Students shut the door of a vacuum chamber by turning this part on a swinging stainless M10 stud.

Datum: the clamping face on the door, which has a 16 mm slot for the stud.

- A plastic washer lies between part and door and must stay on the part when it is backed off. It is 3 mm thick, 24 mm outside and 13.91 mm inside.
- A 16 mm hexagon cap nut is fixed on the stud, with its near face 30.5 mm from the datum. The part must back off 19.5 mm and then stop on this nut.
- Bare hands should reach a clamping force of 1,500 N. It must not work loose or seize.

40 are needed each year.

At 1,500 N a dry M10 thread takes about 1.5 N·m (friction 0.15). The washer bears only outside the slot, at a radius of about 10 mm, and dry it adds 0.2 × 0.010 × 1,500 = 3 N·m. On a 58 mm knob the 4.5 N·m are about 155 N at the rim, too much for many hands on a smooth rim. So thread and washer face get a thin film of grease, renewed when the knob turns stiffly. With friction of about 0.1 at both, the thread takes 1.1 N·m and the washer 1.5 N·m: 2.6 N·m, or about 90 N at the rim, a firm grip with one hand. The thread's 3° slope still holds itself: greased, it would slip only above about 6°.

The stud is stainless, and a stainless knob on it could gall. Free-cutting brass doesn't, and turns quickly; nickel plating keeps it clean to the touch.

The nut's place fixes the hub: 30.5 − 19.5 = 11 mm. Above the hub a 24 mm recess swallows the hexagon, so the knob can be 36 mm tall, enough to hold, on a short stud.

Below, a 24 mm nose spans the 16 mm slot. Its 14 mm spigot is a press fit in the washer, and ends 0.3 mm short of the washer's face so that brass never rubs the door. From the nose the body widens in a cone, which leaves room for fingers behind the rim.

CAD program (FreeCAD, mm):

```python
"""Latch knob."""

import FreeCAD as App
import Part
from FreeCAD import Vector

KNOB_D = 58
KNOB_HUB = 11
KNOB_NOSE_D = 24
KNOB_SPIGOT_D = 14
THRUST_T = 3


def turned(profile):
    """Revolves corners (radius, height) about z."""
    points = [Vector(radius, 0, height) for radius, height in profile]
    face = Part.Face(Part.makePolygon(points + points[:1]))
    return face.revolve(Vector(0, 0, 0), Vector(0, 0, 1), 360)


r, nose, spigot = KNOB_D / 2, KNOB_NOSE_D / 2, KNOB_SPIGOT_D / 2
seat = [(5, 0.3), (spigot - 0.4, 0.3), (spigot, 0.7), (spigot, THRUST_T), (nose, THRUST_T)]
part = turned([*seat, (nose, 4), (r, 22), (r, 33), (r - 2, 36), (r - 5, 36), (r - 8, 30), (12, 26), (12, KNOB_HUB), (5, KNOB_HUB)])

result = part
Part.show(result)
```
